Six of these protect the tail hose of every pool cleaner, so we need 240,000 a year. The hose lashes about, and the rings should be what scrapes along plaster, tile and concrete.

Each ring sits on a hard plastic carrier. With the middle of the carrier as datum, there is a groove 25.8 mm across, reaching 5.3 mm to each side. Beyond it the carrier is 27 mm across and then tapers to 21.4 at its ends. The ring goes on by hand over one end, must stay in the groove, and should turn freely so that it wears evenly. It should keep the carrier's 27 mm part off a flat wall by at least 3 mm. Chlorinated water, strong sun, no sharp edges against pool liners.

TPU suits this piece twice over: it resists abrasion, and it stretches. The bore is 26.1 mm, 0.3 more than the groove, so the ring turns. To get on it has to pass the 27 mm land, a stretch of 3.4%, which a hand manages and the material recovers from.

It is 10 mm wide in a groove of 10.6. The outside is 35 mm. Pressed against the carrier, it stands 3.85 mm proud of the 27 mm part, so it has about 0.8 mm to lose before the gap falls to the 3 mm asked for. Both outer edges are rounded to 3.8 mm, which leaves only a narrow crown and nothing to cut a liner.

It is injection moulded in a UV-stabilised polyether grade, because polyester TPU slowly breaks down in water. The bore opens by 0.1 mm in radius from the middle to each face, as draft for the two mould halves.

CAD program (FreeCAD, mm):

```python
"""Wear ring."""

import math

import FreeCAD as App
import Part
from FreeCAD import Vector

RING_D = 35
RING_W = 10
GROOVE_D = 25.8

bore, w = GROOVE_D / 2 + 0.15, RING_W / 2
r, corner = RING_D / 2, 3.8

mid = r - corner + corner * math.sqrt(0.5)
mid_z = w - corner + corner * math.sqrt(0.5)

p1 = Vector(bore, 0, 0)
p2 = Vector(bore + 0.1, 0, -w)
p3 = Vector(r - corner, 0, -w)
p4 = Vector(r, 0, -w + corner)
p5 = Vector(r, 0, w - corner)
p6 = Vector(r - corner, 0, w)
p7 = Vector(bore + 0.1, 0, w)

profile = Part.Wire([
    Part.LineSegment(p1, p2).toShape(),
    Part.LineSegment(p2, p3).toShape(),
    Part.Arc(p3, Vector(mid, 0, -mid_z), p4).toShape(),
    Part.LineSegment(p4, p5).toShape(),
    Part.Arc(p5, Vector(mid, 0, mid_z), p6).toShape(),
    Part.LineSegment(p6, p7).toShape(),
    Part.LineSegment(p7, p1).toShape(),
])

result = Part.Face(profile).revolve(Vector(0, 0, 0), Vector(0, 0, 1), 360)
Part.show(result)
```
